- Holds two roller limit switches beside a release cylinder. Heights are from the underside of the cylinder's flange; sideways sizes are from the cylinder's centre plane.
- Fixes to the flange's side face, 24 mm high, with two tapped M5 holes at height 13, at -10 and +26 sideways.
- Each switch is 21 thick, lies flat against the plate from -17 to +37, and has two plain 4.3 mm holes for M4 screws at -4 and +21.4. The screws pass through the plate into a tapped strip behind it, 36 long and 8 high, one for each switch. The hole rows sit at heights 34.5 and 144.5 and must adjust by 5 mm each way.
- The lower switch covers heights 0.5 to 45.5, the upper one 133.5 to 178.5.
- A striker 20 wide and 3 thick, centred, reaches out through the plate's plane. Its top moves between 97.5 and 84.5, and it is fitted before the plate.
- Switch force under 10 N; oil mist.
- 1,500 a year.

The plate has to pass a striker that is already in place, so its window is a notch open to one side, and the plate slides in sideways. The notch runs from height 65 to 102 and ends 12 mm from the centre plane, 2 mm clear of the striker's edge. A neck 25 mm wide joins the two halves, ample for 10 N.

The lower switch lies right over the fixing screws, so their heads must be flush. That calls for countersunk M5 and a plate thick enough for them: 4.76 mm S355, where the countersink takes about 2.9 mm.

Four upright slots, 26 mm long, give the switch screws more than the 5 mm of setting each way. Outline, notch and slots are laser cut in one go from flat sheet with no bend, and only the two screw holes are drilled and countersunk. Corners are rounded to 2 mm, and the plate is blackened against the mist.

The model, in CadQuery:

```python
"""Switch plate."""

import cadquery as cq

CLEAR = {3: 3.4, 4: 4.5, 5: 5.5, 8: 9}
PLATE_T = 4.76
PLATE_Y, PLATE_Z, PLATE_R = (-21, 37), (5, 178), 2
NOTCH_Y, NOTCH_Z = 12, (65, 102)
SWITCH_SLOTS_Z, SWITCH_SLOT_L = (37.5, 150), 26
PLATE_SCREWS_Y = (-10, 26)
PLATE_SCREW_Z = 13
COUNTERSINK = 11.2  # ISO 10642 M5
SWITCH_HOLES_Y = (-4, 21.4)


def plate_blank():
    """Flat: x is the sideways distance from the cylinder's centre plane, and y the height over the flange's underside."""
    (y0, y1), (z0, z1), (low, high) = PLATE_Y, PLATE_Z, NOTCH_Z
    return (
        cq.Workplane("XY")
        .polyline([(y0, z0), (y1, z0), (y1, z1), (y0, z1), (y0, high), (NOTCH_Y, high), (NOTCH_Y, low), (y0, low)])
        .close()
        .extrude(PLATE_T)
        .edges("|Z")
        .fillet(PLATE_R)
        .faces(">Z")
        .workplane(origin=(0, 0, PLATE_T))
        .pushPoints([(y, z) for y in SWITCH_HOLES_Y for z in SWITCH_SLOTS_Z])
        .slot2D(SWITCH_SLOT_L, PLATE_T, 90)
        .cutThruAll()
    )


plate = (
    plate_blank()
    .faces(">Z")
    .workplane(origin=(0, 0, PLATE_T))
    .pushPoints([(y, PLATE_SCREW_Z) for y in PLATE_SCREWS_Y])
    .cskHole(CLEAR[5], COUNTERSINK, 90)
)

result = plate
```
